This is the closing half of a small toy gearbox, 400,000 a year, whose other half grips the gear pins and the two 2.2 mm screws. From the output shaft's axis in the parting plane, x toward the motor, the 3 mm shaft passes through at 0, 0 and 2 mm pins end 6 mm above the plane at (9.0, 0.8) and (18.3, -0.9); the gears reach 4.25 mm up, except the output gear, which ends at 1.3 mm and must not drift upward. A motor 20.1 mm across, 15.1 mm over its flats and 25 mm long has its front at x 25.4 and its axis at y 6.6 in the plane, with a 6.1 mm boss at either end and terminals at the rear, 6.6 mm above and below the axis; case screws stand at (9, 13.2) and (38, -5.6), mounting screws pass at (29, -5.6), (47, -5.6) and (2, 13.2), and the output gives 0.08 N m at most and turns at 115 rpm.

With 0.08 N m at 115 rpm or so, the shaft can run in the plastic itself. Acetal slides well on steel, so the cover is moulded in it and needs no bushes: the shaft gets a 3.2 mm hole, and the free ends of the pins slip into 2.1 mm holes.

The floor lies 4.5 mm above the parting plane, which leaves 0.25 mm over the gears, or 0.5 mm of end play with the same gap in the other half, and is 1.5 mm thick. The output gear is shorter than the rest, so a 2 mm peg comes down beside the shaft and stops 0.25 mm over its face.

The motor lies in a half-pocket with 0.05 to 0.15 mm of clearance, least at its ends, where the draft narrows the pocket, and a 6.2 mm bore round its boss centres it on the worm's line. A rail and an ear, 4 mm thick, carry all five screw holes outside the gear room. Every wall has draft from the parting plane, so the cover leaves a simple mould.

CAD program (CadQuery, mm):

```python
"""Gear cover."""

import math
import cadquery as cq

DRAFT = 1
PLAY = 0.25
CLEAR_D = 2.4
PIN_SLIP = 2.1
MODULE = 0.5
OUT_TEETH, MID_TEETH, WORM_WHEEL_TEETH, PINION_TEETH = 24, 26, 20, 12
MID_ANGLE, WORM_WHEEL_ANGLE = 5, -10  # the lines of centres
WORM_D = 5
MOTOR_D = 20.1
MOTOR_FLATS = 15.1
MOTOR_L = 25
MOTOR_BOSS = (6.1, 1.6)
MOTOR_X = 25.4
MOTOR_TAB = 6.6  # terminals, either side of the shaft
GEAR_FACE = 2.6
GEAR_HALF = 4.25
CASE_WALL, CASE_HALF, RAIL_HALF = 1.3, 6, 4
CASE = [(0, -7.9), (25.4, -7.9), (25.4, 11.4), (12, 11.4), (0, 7.9), [-7.9, 0]]
RAIL_Y, EAR, EAR_MOUNT = -5.6, (9, 13.2), (2, 13.2)  # the ear takes a case screw and the mounting screw next to the shaft
MOUNTS, CASE_SCREWS = [(29, RAIL_Y), (47, RAIL_Y)], [EAR, (38, RAIL_Y)]
SHAFT_D = 3


def strokes(points):
    """The edges through corners (a, b); a point in square brackets is the middle of an arc between its neighbours."""
    edges, ring = [], [cq.Vector(*p) for p in [*points, points[0]]]
    for k, p in enumerate(points):
        if isinstance(p, list):
            edges.append(cq.Edge.makeThreePointArc(ring[k - 1], ring[k], ring[k + 1]))
        elif not isinstance([*points, points[0]][k + 1], list):
            edges.append(cq.Edge.makeLine(ring[k], ring[k + 1]))
    return edges


def inset(points, by):
    """The same counterclockwise outline, smaller by so much all round."""
    edges, out = strokes(points), []

    def inward(edge, t):
        tangent = edge.tangentAt(t)
        return -tangent.y, tangent.x

    k = -1
    for p in points:
        if isinstance(p, list):
            x, y = inward(edges[k], 0.5)
        else:
            k += 1
            a, b = inward(edges[k - 1], 1), inward(edges[k], 0)
            spread = 1 + a[0] * b[0] + a[1] * b[1]
            x, y = (a[0] + b[0]) / spread, (a[1] + b[1]) / spread
        out.append(type(p)((p[0] + x * by, p[1] + y * by)))
    return out


def slab(points, height, wall=0, draft=DRAFT):
    """The outline, less wall all round, drawn up from the XY plane, where it has its size."""
    lean = height * math.tan(math.radians(draft))
    bottom = cq.Wire.assembleEdges(strokes(inset(points, wall)))
    top = cq.Wire.assembleEdges(strokes(inset(points, wall + lean)))
    top = top.moved(cq.Location(cq.Vector(0, 0, height)))
    return cq.Workplane(obj=cq.Solid.makeLoft([bottom, top], True))


def peg(at, d, start, end, draft=DRAFT):
    """A round post or hole along z, d across at start; it narrows toward end by the draft."""
    high = abs(end - start)
    return cq.Workplane(obj=cq.Solid.makeCone(
        d / 2, d / 2 - high * math.tan(math.radians(draft)), high,
        cq.Vector(at[0], at[1], start), cq.Vector(0, 0, math.copysign(1, end - start)),
    ))


def lead_in(at, d, mouth, size):
    """The chamfer at the mouth of a bore that runs up."""
    return peg(at, d + 2 * size + 0.2, mouth - 0.1, mouth + size + 0.1, 45)


def oblong(a0, a1, b0, b1):
    return [(a0, b0), (a1, b0), (a1, b1), (a0, b1)]


def polar(at, radius, angle):
    return at[0] + radius * math.cos(math.radians(angle)), at[1] + radius * math.sin(math.radians(angle))


MID_AT = polar((0, 0), MODULE * (OUT_TEETH + PINION_TEETH) / 2, MID_ANGLE)
WORM_WHEEL_AT = polar(MID_AT, MODULE * (MID_TEETH + PINION_TEETH) / 2, WORM_WHEEL_ANGLE)
WORM_Y = WORM_WHEEL_AT[1] + (MODULE * WORM_WHEEL_TEETH + WORM_D) / 2


def motor_room(height, wall=0):
    return (
        cq.Workplane("XY", origin=(MOTOR_X + MOTOR_L / 2, WORM_Y, 0))
        .rect(MOTOR_L + 0.3 + 2 * wall, MOTOR_FLATS + 0.3 + 2 * wall)
        .extrude(height, taper=0.6)
    )


deep, floor = MOTOR_D / 2 + 0.1, GEAR_HALF + PLAY

rail = slab(oblong(MOTOR_X - 2, MOUNTS[1][0] + 3, CASE[0][1] + 0.02, 0), RAIL_HALF, draft=0.6)
ear = slab(
    [
        (EAR_MOUNT[0] - 2.8, 7), (EAR[0] + 3.5, 9.7),
        (EAR[0] + 2.3, EAR[1]), list(polar(EAR, 2.3, 45)), polar(EAR, 2.3, 90),
        polar(EAR_MOUNT, 2.3, 90), list(polar(EAR_MOUNT, 2.3, 135)), polar(EAR_MOUNT, 2.3, 180),
    ],
    RAIL_HALF,
)
case = (
    slab(CASE, CASE_HALF)
    .union(motor_room(deep + CASE_WALL, CASE_WALL))
    .union(rail)
    .union(ear)
    .cut(slab(CASE, floor, CASE_WALL - 0.15, 0.8))
    .cut(motor_room(deep))
)

# centres the motor
case = case.cut(
    cq.Workplane("YZ", origin=(MOTOR_X - 2, WORM_Y, 0)).circle((MOTOR_BOSS[0] + 0.1) / 2).extrude(3)
)

# for the terminals
case = case.cut(
    cq.Workplane("XY", origin=(MOTOR_X + MOTOR_L + 1, WORM_Y, 0))
    .rect(4, 6.8)
    .extrude(MOTOR_TAB + 1.5, taper=DRAFT)
)

# keeps the output gear in line
case = case.union(peg((-3.4, 0), 2, floor + 0.2, GEAR_FACE / 2 + PLAY))

for at, d in (((0, 0), SHAFT_D + 0.2), (MID_AT, PIN_SLIP), (WORM_WHEEL_AT, PIN_SLIP)):
    bore = cq.Workplane("XY").center(*at).circle(d / 2).extrude(7, both=True)
    case = case.cut(bore).cut(lead_in(at, d, floor, 0.15))

# the screw holes widen upward
for at in (*MOUNTS, EAR_MOUNT, *CASE_SCREWS):
    case = case.cut(peg(at, CLEAR_D, 0, 5, -0.6))

result = case
```
